- Top of a welded travelling carriage. A column stands on it.
- Datum: column axis (x) and track centre (y), in mm.
- Walls below, 12 thick: outer faces at x −280 and 1,250, y −588 and 510. Cross ribs at x 234–246 and 950–962.
- Column foot: x ±280, y −585 to 380. M16 screws from above at (±261; −480, −290, −100, 90, 280) and (±110; −555, 350). 12 mm dowels at (0; −555, 350).
- Column load: 26 kN down, 37 kN m toward −y.
- M10 screws below need a key from above: ±30 about x −170, 80, 400, 1,140 and y ±450.
- A drive, 250 by 190, drops in at (700, 330.5). Its adjusting screw reaches 150 in front.
- M6 fixings: (775, 1,125; −360, −140), (1,215; 48, 152), (875, −60), (−240; 410, 470).
- 60 a year.

The column's moment decides this plate. Taken about the foot's front edge, 37 kN m less the weight's share leaves about 22 kN m, or some 4 kN on each rear screw. The long screw rows run close beside an end wall and a cross rib, so that pull goes almost straight into upright steel.

S355 plate 25 mm thick is laser-cut to 1,530 by 1,098 mm. After welding and stress relief, a band under the column, out to x 285, is milled 3 mm deep. The remaining 22 mm holds the M16 threads, and the two dowel holes are reamed.

The drive's opening is 290 by 405 mm. It extends forward so that a spanner gets to the adjusting screw. Thirty-two 22 mm holes let a key through to the screws below. Some of them lie under the column, so those screws are tightened first. The small equipment gets M6 threads straight in the plate.

The model, in CadQuery:

```python
"""Carriage deck."""

import math
import cadquery as cq


def grid(xs, ys):
    return [(x, y) for x in xs for y in ys]


def pair(middle, span):
    return middle - span / 2, middle + span / 2


def row(count, pitch, middle=0):
    return [middle + pitch * (k - (count - 1) / 2) for k in range(count)]


def shifted(points, origins):
    return [(x + u, y + v) for u, v in origins for x, y in points]


def size(span):
    return span[1] - span[0]


DOWEL = (12, 30)
GUIDE_45_BOLTS = 60  # ISO 12090 size 45
SEAT_DEPTH, SEAT_ROOM = 3, 5
PINION_MODULE, PINION_TEETH = 3, 25
PINION_R = PINION_MODULE * PINION_TEETH / 2
BEAM_Y = 450
DECK_X, DECK_Y, DECK_T = (-280, 1250), (-588, 510), 25
X_BLOCKS = grid((-170, 80, 400, 1140), (-BEAM_Y, BEAM_Y))
X_PITCH_Y = 368
X_DRIVE = (700, X_PITCH_Y - PINION_R)
FLANGE_X = (-280, 280)
FLANGE_ENDS = (-555, 350)
FLANGE_BOLTS, FLANGE_DOWELS = grid(pair(0, 522), row(5, 190, -100)) + grid(pair(0, 220), FLANGE_ENDS), grid([0], FLANGE_ENDS)
CHAIN_TONGUE = 50
CHAIN_SCREWS = grid([-CHAIN_TONGUE / 2], pair(0, 104))
X_CHAIN_END = (DECK_X[1] - 10, 100)
LUBRICATOR_AT, LUBRICATOR_SCREWS = (DECK_X[0], 440), grid([40], pair(0, 60))
BOX = (380, 300, 360)
BOX_AT = (950, -400)
BOX_LEGS, BOX_LEG_SCREWS = pair(0, 300), grid([25], pair(0, 220))
DECK_EARTH = (875, -60)

X_BLOCK_SCREWS = shifted(grid(pair(0, GUIDE_45_BOLTS), pair(0, GUIDE_45_BOLTS)), X_BLOCKS)
BOX_FEET = [(BOX_AT[0] + leg + math.copysign(x, leg), BOX_AT[1] + BOX[1] / 2 + y) for leg in BOX_LEGS for x, y in BOX_LEG_SCREWS]
X_CHAIN_SCREWS = shifted(CHAIN_SCREWS, [X_CHAIN_END])


def carriage_deck():
    window_y = (X_DRIVE[1] - 280, X_DRIVE[1] + 125)
    window = (
        cq.Workplane("XY")
        .box(290, size(window_y), DECK_T, centered=(True, True, False))
        .edges("|Z")
        .fillet(20)
        .translate((X_DRIVE[0], sum(window_y) / 2, 0))
    )
    seat = cq.Workplane("XY", origin=(DECK_X[0], DECK_Y[0], DECK_T - SEAT_DEPTH)).box(
        FLANGE_X[1] + SEAT_ROOM - DECK_X[0], size(DECK_Y), SEAT_DEPTH, centered=False
    )
    return (
        cq.Workplane("XY", origin=(0, 0, DECK_T))
        .moveTo(sum(DECK_X) / 2, sum(DECK_Y) / 2)
        .rect(size(DECK_X), size(DECK_Y))
        .extrude(-DECK_T)
        .cut(window)
        .pushPoints(X_BLOCK_SCREWS)
        .hole(22)  # a key reaches the blocks' screws through these
        .pushPoints(FLANGE_BOLTS)
        .hole(16)
        .pushPoints(FLANGE_DOWELS)
        .hole(DOWEL[0])
        .pushPoints(BOX_FEET + X_CHAIN_SCREWS + [DECK_EARTH] + shifted(LUBRICATOR_SCREWS, [LUBRICATOR_AT]))
        .hole(6)
        .cut(seat)
    )


result = carriage_deck()
```
